- Second toolbar of a weeding implement. It carries three row units behind the main bar.
- Units at 0 and ±650 mm from its middle. Their brackets are 187 mm wide and grip a bar 150 mm square, each with two straps 43 mm wide on either face and four bolts of 14 kN.
- Four spacers, 120 mm square, join its front face to the main bar at ±325 and ±850 mm.
- A short extension of the same outside size continues it on the left; a cap closes the right end.
- Each unit pulls back with up to 1.95 kN at soil level, about 1.03 m below the bar's axis.
- Mud, rain, washing. One per machine, 150 a year.

The brackets fix the outside at 150 mm square; wall and length are mine. Twist comes first: 1.95 kN × 1.03 m = 2.0 kN m from one unit. In a 4 mm wall that gives 2.0 / (2 × 0.146² × 0.004), only 12 MPa.

The clamps ask for more. Four bolts squeeze the bar with 56 kN, which passes through its top and bottom walls under two 43 mm straps, 688 mm² in all. That is 81 MPa, so I keep 4 mm and don't go thinner.

The outer spacers end 910 mm from the middle. I saw the tube to 1,930 mm, so 55 mm remain beyond them for the weld and the end joint. The brackets fit between the spacers with over 45 mm each side. The bar is S355 tube, cut square and left undrilled: clamped units can be shifted along it, and no hole lets water in.

The model, in FreeCAD:

```python
"""Rear bar. x runs to the right from its left end, so its middle is at x = 965."""

import FreeCAD as App
import Part
from FreeCAD import Vector

BAR_TUBE = (150, 150, 4, 10)
REAR_BAR_HALF = 965


def rounded(length, w, h, r):
    """A solid bar along x; its long edges have radius r."""
    box = Part.makeBox(length, w, h, Vector(0, -w / 2, -h / 2))
    return box.makeFillet(r, [e for e in box.Edges if e.BoundBox.XLength > length / 2])


def sawn(tube, length):
    """A tube along x."""
    w, h, wall, r = tube
    outside = rounded(length, w, h, r)
    inside = rounded(length, w - 2 * wall, h - 2 * wall, r - wall)
    return outside.cut(inside)


bar = sawn(BAR_TUBE, 2 * REAR_BAR_HALF)

result = bar
Part.show(result)
```
